Two of these hang from a drone's camera head and carry the tilting camera drum between them; we need 120 a year. I'd like one part for both sides.

Datum: the tilt axis and the arm's inner face, outward positive. The arm hangs from a floor 56 above the axis, by an M3 screw from above, 3 out from the inner face, with 2 mm dowels 6 either side. A 10 x 19 x 5 bearing sits flush with the inner face. On one side, the right as you face the camera, a motor stator, 34 across and 7 long, starts at 6, with its 20.4 mm rotor turning inside. On the other an encoder board sits at 13.5 on M2 screws 38 apart. Covers fix with M2 screws on a 40 x 29 pattern, at 6.

A 4 mm pin on the drum's motor side, at radius 14, enters 3 mm and points where the camera looks; stop it just past 20° up and 90° down. Drum: 0.2 kg, 3 g, 0.18 N·m. Except towards the floor, everything stays inside an 88 mm sphere centred 21.5 inboard.

Bearing and stator must share one axis, and the arm needs flats, a slot and threads from three sides, so it's milled from 6061.

A 58 mm disc, 6 mm thick, reaches the cover screws, and an 18 mm wide post runs up to the floor. Sideways at 3 g the drum pulls 6 N at 56 mm, or 0.34 N·m. Even with the screw and dowel holes taken out of the post's end, that's about 3 MPa; stiffness and thread room set the 6 mm.

The bearing seat is 19.02 mm and 5 mm deep, for retaining compound. Outside it a ring, 42 mm across, stands up to 13.5 mm. Its 34.05 mm bore takes the stator, and its rim carries the encoder's two M2 threads, so one piece serves both sides. A 0.4 mm relief keeps the rotor off the web.

The stop is an arc slot 4.4 mm wide and 4 mm deep. Its centreline runs 2° past each end of the range. At 0.18 N·m the pin pushes with only 13 N.

The part in CadQuery (millimetres):

```python
"""Yoke arm. z is outward from the inner face, along the tilt axis, and y is up.

On the motor side the level camera looks along -x; the other arm's slot faces backward and stays empty.
"""

import math
import cadquery as cq

PITCH = {2: 0.4, 3: 0.5}
RUN_OUT = 3  # pitches of drilled hole under a blind thread
POINT = 140  # drill point
LEAD_IN = 0.3
GLUE = 0.05
DOWEL_D = 2
TILT_UP, TILT_DOWN, TILT_OVERRUN = 20, 90, 2
NECK_FLOOR = (56, 60)
CHEEK_SCREWS = (40, 29)
B6800 = (10, 19, 5, 12.9)  # bore, outside, width, inner ring
TILT_SEAT = B6800[1] + 0.02  # room for retaining compound
YOKE_T, YOKE_D, YOKE_POST, YOKE_RING, YOKE_H, YOKE_DOWEL_PITCH, ENCODER_PITCH = 6, 58, 18, 42, 13.5, 12, 38
TILT_MOTOR = (34, 21, 9, 7)
ROTOR_RELIEF = (23, 0.4)
STOP_R = 14
STOP_SLOT = 4.4
STOP_DEPTH = 4

ENCODER_SCREWS = [(s * ENCODER_PITCH / 2, 0) for s in (-1, 1)]


def drilled(d, depth):
    """A blind hole that ends in the drill's point."""
    tip = d / 2 / math.tan(math.radians(POINT / 2))
    return (
        cq.Workplane("XZ")
        .polyline([(0, 0), (d / 2, 0), (d / 2, -depth), (0, -depth - tip)])
        .close()
        .revolve(360, (0, 0), (0, 1))
    )


def tapped(d, depth):
    thread = cq.Workplane("XY").circle(d / 2).extrude(-depth)
    return thread.union(drilled(d - PITCH[d], depth + RUN_OUT * PITCH[d]))


def cut_holes(body, plane, points, tool):
    shape = tool.val()
    return (
        body.copyWorkplane(cq.Workplane(plane))
        .pushPoints(points)
        .cutEach(lambda loc: shape.moved(loc), True)
    )


STOP_ARC = (180 - TILT_UP - TILT_OVERRUN, TILT_UP + TILT_DOWN + 2 * TILT_OVERRUN)
YOKE_THREAD, YOKE_DOWEL_DEPTH, ENCODER_THREAD = 7.5, 5, 5


def yoke_plate():
    post = cq.Workplane("XY").box(YOKE_POST, NECK_FLOOR[0], YOKE_T, centered=(True, False, False))
    corner_y = math.sqrt((YOKE_D / 2) ** 2 - (YOKE_POST / 2) ** 2)
    corners = cq.selectors.BoxSelector(
        (-YOKE_POST / 2 - 0.5, corner_y - 0.5, YOKE_T / 2 - 0.5),
        (YOKE_POST / 2 + 0.5, corner_y + 0.5, YOKE_T / 2 + 0.5),
    )
    return (
        cq.Workplane("XY")
        .circle(YOKE_D / 2)
        .extrude(YOKE_T)
        .union(post)
        .edges("|Z")
        .edges(corners)
        .fillet(6)
    )


def stop_slot():
    def polar(r, angle):
        return r * math.cos(math.radians(angle)), r * math.sin(math.radians(angle))

    start, sweep = STOP_ARC
    middle, end = start + sweep / 2, start + sweep
    inner, outer = STOP_R - STOP_SLOT / 2, STOP_R + STOP_SLOT / 2
    return (
        cq.Workplane("XY")
        .moveTo(*polar(inner, start))
        .threePointArc(polar(inner, middle), polar(inner, end))
        .tangentArcPoint(polar(outer, end), relative=False)
        .threePointArc(polar(outer, middle), polar(outer, start))
        .tangentArcPoint(polar(inner, start), relative=False)
        .close()
        .extrude(STOP_DEPTH)
    )


inner_face = cq.Workplane("XY")
ring_top = cq.Plane(origin=(0, 0, YOKE_H), xDir=(1, 0, 0), normal=(0, 0, 1))
post_end = cq.Plane(origin=(0, NECK_FLOOR[0], YOKE_T / 2), xDir=(1, 0, 0), normal=(0, 1, 0))

arm = (
    yoke_plate()
    .union(cq.Workplane("XY").circle(YOKE_RING / 2).extrude(YOKE_H))
    .copyWorkplane(cq.Workplane(ring_top))
    .circle((TILT_MOTOR[0] + GLUE) / 2)
    .cutBlind(-(YOKE_H - YOKE_T))
    .copyWorkplane(cq.Workplane("XY", origin=(0, 0, YOKE_T)))
    .circle(ROTOR_RELIEF[0] / 2)
    .cutBlind(-ROTOR_RELIEF[1])
    .copyWorkplane(inner_face)
    .circle(TILT_SEAT / 2)
    .cutBlind(B6800[2])
    .copyWorkplane(inner_face)
    .circle(B6800[1] / 2 - 1.5)
    .cutThruAll()
)

lead_ins = ((TILT_SEAT / 2, 0), ((TILT_MOTOR[0] + GLUE) / 2, YOKE_H))
arm = (
    arm.edges("%CIRCLE")
    .filter(lambda e: any(abs(e.radius() - r) < 1e-3 and abs(e.Center().z - z) < 1e-3 for r, z in lead_ins))
    .chamfer(LEAD_IN)
)

arm = (
    arm.cut(stop_slot())
    .copyWorkplane(inner_face)
    .rarray(*CHEEK_SCREWS, 2, 2)
    .circle(2 / 2)
    .cutThruAll()
)

arm = cut_holes(arm, ring_top, ENCODER_SCREWS, tapped(2, ENCODER_THREAD))
arm = cut_holes(arm, post_end, [(0, 0)], tapped(3, YOKE_THREAD))
arm = cut_holes(
    arm, post_end, [(s * YOKE_DOWEL_PITCH / 2, 0) for s in (-1, 1)], drilled(DOWEL_D, YOKE_DOWEL_DEPTH)
)

result = arm
```
